- For an inductive switch, a round body Ø3, whose switching point has to be shifted by up to 1 mm either way along a gripper jaw's travel.
- The switch and this piece sit in a holder with a Ø6 bore, 7.8 long, slit lengthwise by 1 mm. A screw pinches the bore shut.
- Datum: the axis of that bore.
- With the screw slack, the piece must turn by hand yet stay where it is left. With the screw tight, it must pass the grip on to the switch.
- It must not stand out of the holder at either end.
- Cable pull only; dry, 5 to 60 °C.
- Needed: 2,000 a year.

Turning an off-centre hole moves the switch without a slide or a second screw. The hole lies 1 mm off the axis, so half a turn takes the switch from 1 mm on one side to 1 mm on the other.

The outside is 6.03 mm, 0.03 mm larger than the holder's bore. A 0.4 mm slit lets the sleeve spring shut as it goes in, and that light grip keeps its setting while the screw is slack. The inside is 3.03 mm, so it closes round the 3 mm switch.

Off centre, the wall is 0.5 mm on one side and 2.5 mm on the other. The slit goes through the thick side, which leaves the thin wall opposite to bend like a hinge. The sleeve is 7.5 mm long and stays inside the 7.8 mm holder. It is turned solid from stainless 303, which cuts freely and needs no coating, then reamed and slit last.

The model, in CadQuery:

```python
"""Eccentric sleeve."""

import cadquery as cq

BREAK = 0.2
CLAMP_BORE = 6
SWITCH_D, THROW, ECCENTRIC_L, ECCENTRIC_SLIT = 3, 1, 7.5, 0.4  # for 3 mm inductive switches
ECCENTRIC_GRIP = 0.03  # the slit sleeve springs shut by so much in its bore, and stays there while the pinch screw is slack
ECCENTRIC_D, ECCENTRIC_BORE = CLAMP_BORE + ECCENTRIC_GRIP, SWITCH_D + ECCENTRIC_GRIP

sleeve = (
    cq.Workplane("XY")
    .cylinder(ECCENTRIC_L, ECCENTRIC_D / 2)
    .faces("<Z").edges().chamfer(BREAK)
    .faces(">Z").workplane(origin=(THROW, 0, 0))
    .hole(ECCENTRIC_BORE)
    .cut(
        cq.Workplane("XY", origin=(-ECCENTRIC_D / 2, 0, 0))
        .box(ECCENTRIC_D, ECCENTRIC_SLIT, ECCENTRIC_L)
    )
)

result = sleeve
```
